Under a robot vacuum's water tank, a carrier presses a 4 mm wiping pad onto the floor. Datum: the robot's centre on the floor; x rearward, in mm.

- The pad runs from x 57 to a rear arc of radius 159 about x 3. Beyond y ±105 it bends up by 7°.
- The tank's underside is at z 7, from x 118 rearward and along its thin side walls from x 93. The chassis' is at 13.
- Tank posts, 4.7 thick, take 2.2 mm screws with 6 mm heads. Four end at z 7.4, at (128.5, ±75) and (146, ±32), in wells 10 across, roofed at 19.2. One ends at z 7, at (80, 0), in a channel 11.6 wide, roofed at 11.6.
- A 6.4 mm spring in each well: 0.75 N at 8 mm.
- Travel: 2.5 down, 1 up.
- Water drips at (127, ±40).
- Hook tapes, 20 x 60 x 1, at (90, ±52).
- A 5 x 2 magnet at (106, 93.5).
- 300,000 a year.

The carrier is a 2 mm ABS plate, which water doesn't harm, from z 4 to 6 with its ends bent like the pad. That leaves the 1 mm of rise under the tank.

Four cups stand up into the wells. The springs press on their tops at z 11.2, and the screws' heads sit inside. After 2.5 mm of drop the cups' roofs land on the heads, so the screws are also the lower stop. The cups are 9.2 mm across and slide with 0.4 mm round them.

The plate's centre of area lies near x 100, ahead of all four springs, so its front would sag and catch on sills. A fifth cup, on the post at x 80, holds it up.

A thin rim rises to z 11.7 and closes most of the gap under the chassis. Pockets 1 mm deep sink the tapes, so the pad lies flat. Two 7 mm holes let the water through to it.

CAD program (CadQuery, mm):

```python
"""Mop plate. It floats under the tank; four springs on its cups press the pad down with 3 N, and a fifth cup keeps its front edge from sagging."""

from math import atan2, cos, pi, radians, sin, sqrt, tan
import cadquery as cq

THIN = 1.8
DRAFT = 0.6
FAR = 260
SMALL_BOSS = 4.4
SIDES = (-1, 1)  # left, right
BELLY_Z = 13
MAGNET = (5, 2)
HALL_SCREWS, HALL_REACH = [(88, 93.5), (98, 93.5)], 8  # screws of two Hall switches in the chassis, and a switch's distance from its screw; the second senses this plate's magnet
MOP_MAGNET = (HALL_SCREWS[1][0] + HALL_REACH, HALL_SCREWS[1][1], 6.5)
TANK_WING_X = 93
TANK_Z = (7, 68.3)
DRIPS = [(127, -40), (127, 40)]
MOP_CENTRE_X = 3
MOP_X, MOP_R, MOP_T, MOP_BEND_Y, MOP_RISE, MOP_BEND_R = 57, 159, 4, 105, 7, 40
MOP_PLATE_Z, MOP_DROP = 6, 2.5  # the plate's top, and how far its springs can push it down
MOP_POSTS = [(x, side * y) for side in SIDES for x, y in ((128.5, 75), (146, 32))]
MOP_POST_Z = 7.4
MOP_CUP_Z = 11.2
MOP_WELL_D = 10
MOP_HANGER, HANGER_CUP_D, HANGER_CUP_Z = (80, 0), 8.6, 10.5  # a fifth post, ahead of the plate's centre of mass
TAPES, TAPE = [(90, -52), (90, 52)], (20, 60)


def post(points, d, z0, z1, draft=DRAFT):
    """Bosses or core pins of diameter d at z0."""
    return cq.Workplane("XY", origin=(0, 0, z0)).pushPoints(points).circle(d / 2).extrude(z1 - z0, taper=draft)


def pin(points, d, z0, z1):
    return post(points, d, z0, z1, 0)


def mop_section(z0, z1):
    """In (y, z): flat between two heights, with both ends bent up about the pad's bend."""
    def side(z):
        r, a = MOP_BEND_R + MOP_T - z, radians(MOP_RISE)
        arc = [(MOP_BEND_Y + r * sin(t), MOP_BEND_R + MOP_T - r * cos(t)) for t in (0, a / 2, a)]
        return arc + [(arc[2][0] + 70 * cos(a), arc[2][1] + 70 * sin(a))]
    low, high = side(z0), side(z1)
    left_low, left_high = ([(-y, z) for y, z in row] for row in (low, high))
    return (
        cq.Workplane("YZ")
        .moveTo(*left_low[0]).lineTo(*low[0])
        .threePointArc(low[1], low[2]).lineTo(*low[3])
        .lineTo(*high[3]).lineTo(*high[2]).threePointArc(high[1], high[0])
        .lineTo(*left_high[0])
        .threePointArc(left_high[1], left_high[2]).lineTo(*left_high[3])
        .lineTo(*left_low[3]).lineTo(*left_low[2]).threePointArc(left_low[1], left_low[0])
        .close()
        .extrude(FAR)
    )


def mop_plan(inset=0, z=0, way=1):
    """The plate's outline at height z, facing up (way 1) or down (way -1)."""
    x, big, r = MOP_X + inset, MOP_R - inset, 7 - inset
    cx = x + r  # centre of the corner's rounding
    cy = sqrt((big - r) ** 2 - (cx - MOP_CENTRE_X) ** 2)
    t = atan2(cy, cx - MOP_CENTRE_X)
    end_x, end_y = MOP_CENTRE_X + big * cos(t), big * sin(t)
    mid_x, mid_y = cx + r * cos((t + pi) / 2), cy + r * sin((t + pi) / 2)
    return (
        cq.Workplane(cq.Plane((0, 0, z), (1, 0, 0), (0, 0, way)))
        .moveTo(x, cy)
        .lineTo(x, -cy)
        .threePointArc((mid_x, -mid_y), (end_x, -end_y))
        .threePointArc((MOP_CENTRE_X + big, 0), (end_x, end_y))
        .threePointArc((mid_x, mid_y), (x, cy))
        .close()
    )


def mop_cups(inset):
    return post(MOP_POSTS, MOP_WELL_D - 0.8 - 2 * inset, MOP_T + 1 - 2 * bool(inset), MOP_CUP_Z - inset)


def hanger_cup(inset):
    return post([MOP_HANGER], HANGER_CUP_D - 2 * inset, MOP_T + 1 - 2 * bool(inset), HANGER_CUP_Z - inset)


top, rim_z = MOP_PLATE_Z, BELLY_Z - 0.3 - (TANK_Z[0] - MOP_PLATE_Z)
plate = mop_plan().extrude(20).intersect(mop_section(MOP_T, top)).union(mop_cups(0)).union(hanger_cup(0))

# The rim closes the gap under the chassis
wing = (
    cq.Workplane("XZ")
    .polyline([(TANK_WING_X - 1, BELLY_Z), (FAR, BELLY_Z), (FAR, 0), (TANK_WING_X - 1 + BELLY_Z * tan(radians(DRAFT)), 0)])
    .close()
    .extrude(FAR, both=True)
)
rim = (
    mop_plan(0.2, MOP_T).extrude(rim_z - MOP_T, taper=DRAFT)
    .cut(mop_plan(THIN, BELLY_Z, -1).extrude(BELLY_Z - MOP_T, taper=DRAFT))
    .cut(mop_section(-10, top - 0.5))
    .cut(wing)
)
tape_frames = (
    cq.Workplane("XY", origin=(0, 0, top - 0.5))
    .pushPoints(TAPES)
    .rect(TAPE[0] + 4, TAPE[1] + 4)
    .extrude(1.3)
    .edges("|Z")
    .fillet(1.5)
)
plate = (
    plate.union(rim)
    .union(tape_frames)
    .union(pin([MOP_MAGNET[:2]], MAGNET[0] + 2.8, top - 0.5, MOP_MAGNET[2] + MAGNET[1]))
)

tape_pockets = cq.Workplane("XY").pushPoints(TAPES).rect(TAPE[0] + 1, TAPE[1] + 1).extrude(MOP_T + 1)
plate = (
    plate.cut(tape_pockets)
    .cut(pin(DRIPS, 7, 0, 20))
    .cut(mop_cups(MOP_CUP_Z - MOP_POST_Z - MOP_DROP))
    .cut(hanger_cup(HANGER_CUP_Z - TANK_Z[0] - MOP_DROP))
    .cut(pin([*MOP_POSTS, MOP_HANGER], SMALL_BOSS + 0.5, 0, 20))
    .cut(pin([MOP_MAGNET[:2]], MAGNET[0] + 0.1, MOP_MAGNET[2], 20))
)

result = plate
```
